Through the middle of a robot joint runs a tube that guards four wires and carries the output's angle to an encoder at the far end. Measure from its output end.

A flange is bonded round it from 0 to 6.2 mm, in a 15.06 mm bore. A 15 mm bore ball bearing steadies it from 118.5 to 122.5 mm. The encoder's ring, also 15 mm bore, follows up to 129.2 mm, where the tube may end; one M2 set screw holds it. In between, a hollow motor shaft of 16 mm bore spins round the tube at up to 2,525 rpm and must never touch it.

The wires are threaded with a plug 5.7 mm over its corners. Soft bushes will be made to suit the bore. It carries no load worth counting. 12,000 a year.

Bearing and encoder ring ask for one accurate diameter over the whole length, so I take 16 x 1.5 mm stock tube, saw it to 129.2 mm and grind it to 14.99 mm. Tube sold as 15 mm can come 0.1 mm under size and would not clean up. The ring and bearing slide on, and the motor shaft keeps 0.5 mm clear all round.

A 1 mm wall leaves a 13 mm bore. The plug passes with room for the other wires beside it, and the wall still bears the M2 set screw.

304 stainless stays clean without a coating, which would spoil the ground fit. Once the tube is ground, both ends have their edges broken by 0.2 mm, inside and out. The bushes cover these edges in use, but the wires are threaded before the output end's bush goes in, and a sawn edge can cut them. The outer chamfer also leads the tube into its bearing.

The part in OpenSCAD (millimetres):

```openscad
// Large wire tube. Its output end, from which the brief measures, lies at z = -78.7; +z runs toward the encoder.

$fn = 96;

CLOSE = 0.01;
DISC_UNDER = 0.3;
BRAKE_SUNK = 0.5;
LINING_T = 0.8;
HUB_FLANGE = 4.5;
RING_HUB = 6.7;

mate_z = -71.5;  // the mating port's rim
recess = 7.5;
tube_d = 15;
tube_bearing = [15, 21, 4];  // bore, diameter, width
plate_z = 35;
edge = 0.2;

// The levels along the module's axis that follow from its sizes.
face_z = mate_z - recess;
disc_z = face_z + DISC_UNDER;
flange_z = plate_z - BRAKE_SUNK + LINING_T;
encoder_z = [flange_z + HUB_FLANGE, flange_z + HUB_FLANGE + tube_bearing[2]];
tube_end_z = encoder_z[1] + RING_HUB;

// A plain ring from z0 to z1, with a chamfer on every edge.
module ring(bore, d, z0, z1, edge) {
    r0 = bore / 2;
    r1 = d / 2;
    rotate_extrude()
        polygon([
            [r0 + edge, z0], [r1 - edge, z0],
            [r1, z0 + edge], [r1, z1 - edge],
            [r1 - edge, z1], [r0 + edge, z1],
            [r0, z1 - edge], [r0, z0 + edge]
        ]);
}

module wire_tube() {
    ring(tube_d - 2, tube_d - CLOSE, disc_z, tube_end_z, edge);
}

wire_tube();
```
